Inside a robot's forearm a strain-wave reducer runs in grease, while the shafts behind it run dry. The part separates the two rooms and steadies the reducer's input tube. Distances run forward from a shoulder in the housing.

- Housing bore: 88 mm for the first 8 mm, then a lead-in for an O-ring, which opens at 20° a side to 89.5 mm at 10 mm, and 90 mm beyond; the shoulder's opening is 82 mm.
- The reducer's fixed rear ring, from 63 to 88 mm across, lies at 22.1 mm. Inside it the input turns.
- Input tube: 32 mm across, with a hardened track for a seal, at up to 3,600 rpm. Ahead of the track it carries a 30 × 42 × 7 ball bearing at 14.1 to 21.1 mm, free to slide endwise.
- Two grease ports, 8 mm wide, enter from the side at 17 mm. Grease must reach the reducer from them.
- It must come out forwards when the reducer is off.
- 800 a year.

All its working faces are round and share one axis, so it is turned from 6061-T6, which keeps seal, bearing and rim true to each other.

It needs no screws. The rear disc rests on the housing's shoulder, and a thin ring, 74 to 80 mm across, reaches forward to 22 mm. The reducer shuts it in with 0.1 mm of play.

The O-ring grips the bore, and a smooth front would leave nothing to pull the plate out by. So its front face inside the ring has two blind M5 threads for puller screws, 10 mm deep and opposite each other on a 58 mm circle.

The disc is 10 mm thick, with a groove for a 2.5 mm O-ring in its rim. One 42 mm bore takes both a 32 × 42 × 7 lip seal, against a 4 mm lip, and the bearing, so both seats are cut in one pass.

The ring is narrower than the housing, which leaves a channel 5 mm wide in front of both ports. A way 8 mm wide and 2 mm deep is milled across the ring's front edge and leads the grease from the channel to the reducer. The floor inside the ring stops at 20 mm, which keeps a 2 mm gap open behind the reducer.

The model, in CadQuery:

```python
"""Seal plate."""

import cadquery as cq

PLAY = 0.04
B6806_OUTSIDE = 42
INPUT_SEAL_BORE = 32
GLAND_DEPTH = 2
GLAND_W = 3.4
SEAL_PLATE_D, SEAL_PLATE_H, SEAL_PLATE_SEAT, SEAL_PLATE_RIM, SEAL_PLATE_LIP, GREASE_GAP, GREASE_WAY = 88, 22, 10, (74, 80), 4, 2, 8
PULLER_PCD, PULLER_DRILL, PULLER_THREAD = 58, (4.2, 12), (5, 10)  # M5: diameter, depth


def seal_plate_profile():
    r, seat, lip, floor = (SEAL_PLATE_D - PLAY) / 2, B6806_OUTSIDE / 2, INPUT_SEAL_BORE / 2 + 2, SEAL_PLATE_H - GREASE_GAP
    inner, outer = (d / 2 for d in SEAL_PLATE_RIM)
    return [(lip, 0), (r - 0.8, 0), (r, 0.8), *gland(r, SEAL_PLATE_SEAT / 2), (r, SEAL_PLATE_SEAT), (outer, SEAL_PLATE_SEAT), (outer, SEAL_PLATE_H), (inner, SEAL_PLATE_H), (inner, floor),
            (seat + 0.5, floor), (seat, floor - 0.5), (seat, SEAL_PLATE_LIP), (lip, SEAL_PLATE_LIP)]


def gland(r, z):
    """An O-ring groove in a pilot of radius r, going up."""
    return [(r, z - GLAND_W / 2), (r - GLAND_DEPTH, z - GLAND_W / 2), (r - GLAND_DEPTH, z + GLAND_W / 2), (r, z + GLAND_W / 2)]


part = cq.Workplane("XZ").polyline(seal_plate_profile()).close().revolve(360, (0, 0, 0), (0, 1, 0))

floor_plane = cq.Workplane("XY", origin=(0, 0, SEAL_PLATE_H - GREASE_GAP))
part = part.cut(floor_plane.box(SEAL_PLATE_D, GREASE_WAY, GREASE_GAP, centered=(True, True, False)))

for d, depth in (PULLER_DRILL, PULLER_THREAD):  # blind, for puller screws
    part = part.cut(
        floor_plane.pushPoints([(0, side * PULLER_PCD / 2) for side in (-1, 1)])
        .circle(d / 2)
        .extrude(-depth)
    )

result = part
```
